A polypropylene basin of disinfectant hangs by its 3 mm ledge, and a foam gasket presses on that ledge from above. The ledge is too soft to seal between its screws. Please design its support.

From the basin's axis:
- Below the ledge the basin's wall has an outer radius of 117.7 mm, with a 2 mm round in the corner.
- The ledge's underside is flat out to radius 135.2 and then curves upward.
- Six 10 mm posts with M4 threads stand at radius 127, every 60 degrees. Your part lies on them, and the lid's screws pass through it.
- The gasket covers radius 119 to 134 and pushes with about 0.05 N/mm². The basin and its contents add some 40 N.

Keep the sag between posts below 0.3 mm. The part goes on from underneath, before the basin is set down. Chlorine and peroxide may drip on it. 300 a year.

Stiffness decides this part. The gasket pushes with 0.05 x 11,900 mm² = 600 N, or 0.75 N per millimetre round the ring, over spans of 133 mm between posts. Polypropylene is more than 100 times softer than steel, so the ledge can't carry that evenly by itself.

A flat stainless ring, 3 mm thick and 16 mm wide, has I = 16 x 3³ / 12 = 36 mm⁴. As a beam held at both ends it sags 0.75 x 133⁴ / (384 x 193,000 x 36), about 0.1 mm. The basin's weight hardly changes that.

The inner radius is 120 mm, which clears the round under the ledge, and the outer one is 136, so the ring backs all but the innermost millimetre of the gasket. Six 4.5 mm holes at radius 127 pass the M4 screws.

Grade 304 won't do here: chlorine pits it, above all where drips dry in the crevice under the ledge. The ring must be of 316L, which is as stiff and resists pitting better. Chlorine can still mark it in time, so look it over whenever the basin is out. The ring is cut from sheet by laser and passivated; nothing on it needs bending or machining.

The model, in build123d:

```python
"""Backing ring. Bears the basin's ledge all round, against the gasket."""

import math
from build123d import *

BASIN_POST_R = 127
CLEAR = {3: 3.4, 4: 4.5, 5: 5.5, 6: 6.6, 8: 9}  # ISO 273, medium
BACKING_R = (120, 136)
BACKING_T = 3


def polar(radius, bearing):
    return radius * math.sin(math.radians(bearing)), -radius * math.cos(math.radians(bearing))


BASIN_POSTS = [polar(BASIN_POST_R, 30 + 60 * k) for k in range(6)]


def discs(holes):
    """Circles, given as {diameter: places}."""
    with BuildSketch() as sketch:
        for d, places in holes.items():
            with Locations(*places):
                Circle(d / 2)
    return sketch.sketch


UP = (Align.CENTER, Align.CENTER, Align.MIN)


def round_plate(radius, thickness, *hole_lists):
    with BuildPart() as plate:
        Cylinder(radius, thickness, align=UP)
        for holes in hole_lists:
            extrude(discs(holes), thickness, mode=Mode.SUBTRACT)
    return plate.part


result = round_plate(BACKING_R[1], BACKING_T, {2 * BACKING_R[0]: [(0, 0)], CLEAR[4]: BASIN_POSTS})
```
